In a robot joint, this ring clamps the outer ring of the output bearing and keeps dust out. Heights are from that ring's outer face.

- Bearing: outer ring face from 31 to 36 mm diameter; seals and turning ring inside it must not be touched.
- Housing: 36 mm bore up to 1.1 mm, a 37.7 mm undercut to 2.6 mm, then an M37.5 × 0.5 thread to the rim at 5.5 mm.
- Output hub, turning inside: 25 mm diameter, with a 26.8 mm collar from 2.2 to 3.0 mm. The ring goes on from outside, after the hub.
- The driven link turns at 6.5 mm.
- The bearing carries a tilting moment of 8.1 N m.
- It is tightened and undone from outside with a hand tool.
- Indoor dust; 1,500 a year.

Tilt tries to lift one edge of the bearing: 8.1 N m over 36 mm is 225 N. About 2.5 mm of engaged fine thread, five turns, holds that easily in C45. Thread and bearing face are turned in one chucking so that the ring presses evenly. It is blackened.

A 35.8 mm nose, 2 mm long, reaches past the undercut to the bearing. It is hollow to 32 mm, so it presses only on the outer ring and stays off the seals.

The 26.5 mm bore passes over the hub's 25 mm end but overhangs the 26.8 mm collar by 0.15 mm. Behind it a 27.6 mm recess leaves 0.4 mm round and above the collar. Dust has to turn two corners, and nothing rubs.

The ring ends at 5.4 mm, just under the rim. Two 3.3 mm holes on a 32.5 mm circle, 2.2 mm deep, take a pin spanner.

The part in build123d (millimetres):

```python
"""Lock ring."""

import math
from build123d import *

EDGE = 0.2  # broken edges
LEAD = 0.3  # lead-in of seats and pilots
SHOULDER_D = 32  # bore of the nose, stays off the bearing's seals
LOCK_M = 37.5
LOCK_H = 5.4
LOCK_BORE = 26.5
LOCK_NOSE_D, LOCK_NOSE_H = 35.8, 2  # reaches into the bearing's seat
LOCK_STEP_H = 2.4  # clears the bearing's seal
MAZE_D, MAZE_H = 27.6, 3.4  # labyrinth over the hub's collar
SPANNER_D, SPANNER_PCD, SPANNER_DEPTH = 3.3, 32.5, 2.2  # for a pin spanner


def polar(d, angle):
    """The point at that angle on a circle of diameter d."""
    return d / 2 * math.cos(math.radians(angle)), d / 2 * math.sin(math.radians(angle))


def circle_of(d, count, start=0):
    return [polar(d, start + k * 360 / count) for k in range(count)]


SPANNER_HOLES = circle_of(SPANNER_PCD, 2)


def half_section(*corners):
    """The sketch of a turned piece, from (diameter, z) corners."""
    with BuildSketch(Plane.XZ) as sketch:
        with BuildLine():
            Polyline([(d / 2, z) for d, z in corners], close=True)
        make_face()
    return sketch.sketch


def rims(part, *corners):
    """The round edges about the axis at these (diameter, z) corners."""
    return [e for e in part.edges().filter_by(GeomType.CIRCLE) for d, z in corners
            if abs(e.radius - d / 2) < 1e-4 and (e.arc_center - Vector(0, 0, z)).length < 1e-4]


def at(points, z):
    return [(x, y, z) for x, y in points]


with BuildPart() as ring:
    revolve(half_section((SHOULDER_D, 0), (LOCK_NOSE_D, 0), (LOCK_NOSE_D, LOCK_NOSE_H), (LOCK_M, LOCK_NOSE_H), (LOCK_M, LOCK_H),
                         (LOCK_BORE, LOCK_H), (LOCK_BORE, MAZE_H), (MAZE_D, MAZE_H), (MAZE_D, LOCK_STEP_H), (SHOULDER_D, LOCK_STEP_H)), Axis.Z)
    chamfer(rims(ring, (LOCK_NOSE_D, 0), (LOCK_M, LOCK_NOSE_H), (LOCK_M, LOCK_H)), LEAD)
    chamfer(rims(ring, (LOCK_BORE, LOCK_H)), EDGE)
    with Locations(at(SPANNER_HOLES, LOCK_H)):
        Hole(SPANNER_D / 2, SPANNER_DEPTH)

result = ring.part
```
